The operator of a rotary indexer checks the spindle's angle by eye, from ticks on the rim of its turning flange. This part is the fixed mark that they are read against.

- It is fixed to the upright front face of a steel block, 50 mm wide and 9 mm high. Datum: the middle of that face's lower edge.
- The block has two M3 tapped holes, 18 mm either side of the middle and 4 mm up.
- The flange is 172 mm in diameter, and its axis is 87 mm below the datum. It turns at 22 rev/min and must never touch.
- The rim has a tick every 5 degrees. The ticks start at the flange's back face, 1 mm behind the block's front face, and run 4 mm forward.
- The mark must stay legible in flood coolant and chips, and when wiped.
- It carries no load.
- Quantity: 300 a year.

A mark is easy to read when it ends close to the ticks and does not hide them. Both needs set the shape.

The lower edge is an arc of 87 mm radius round the spindle's axis. It follows the 86 mm rim at an even gap of 1 mm, so the plate's lower corners hang about 3 mm below the block. A straight edge at the same height would leave the gap wider toward the ends.

The plate is laser cut from 1 mm stainless 304, which needs no paint to withstand coolant. The ticks reach 3 mm in front of the block, so 2 mm of each still shows; a 3 mm plate would cover them.

The zero mark is a groove 0.2 mm wide, 0.3 mm deep and 4 mm long, running up from the arc. Being cut into the steel, it does not wipe off. On the rim its width is 0.2 / 86 rad, or 0.13 degrees.

The plate is 46 mm wide, within the block's 50 mm, and has two 3.4 mm holes for the M3 screws.

The part in CadQuery (millimetres):

```python
"""Index plate, drawn lying on its back: the origin is the datum, y is up and z points forward from the block."""

import cadquery as cq

CLEAR = {3: 3.4, 4: 4.5, 5: 5.5, 6: 6.6, 8: 9}
CENTRE_HEIGHT = 135
BLOCK_FLOOR = 222
BLOCK_HEIGHT = 9
INDEX_WIDTH, INDEX_SCREWS = 46, [(-18, 4), (18, 4)]
LABEL_SHEET, TICK_LENGTH = 1, 4
ADAPTER_D = 172

adapter = (
    cq.Workplane("XY")
    .center(0, CENTRE_HEIGHT - BLOCK_FLOOR)
    .circle(ADAPTER_D / 2 + 1)
    .extrude(LABEL_SHEET)
)

plate = (
    cq.Workplane("XY")
    .rect(INDEX_WIDTH, 2 * BLOCK_HEIGHT)
    .extrude(LABEL_SHEET)
    .cut(adapter)
    .faces(">Z")
    .workplane(origin=(0, 0, 0))
    .pushPoints(INDEX_SCREWS)
    .hole(CLEAR[3])
)

# zero tick
plate = (
    plate.faces(">Z")
    .workplane(origin=(0, 0, 0))
    .rect(0.2, 2 * TICK_LENGTH)
    .cutBlind(-0.3)
)

result = plate
```
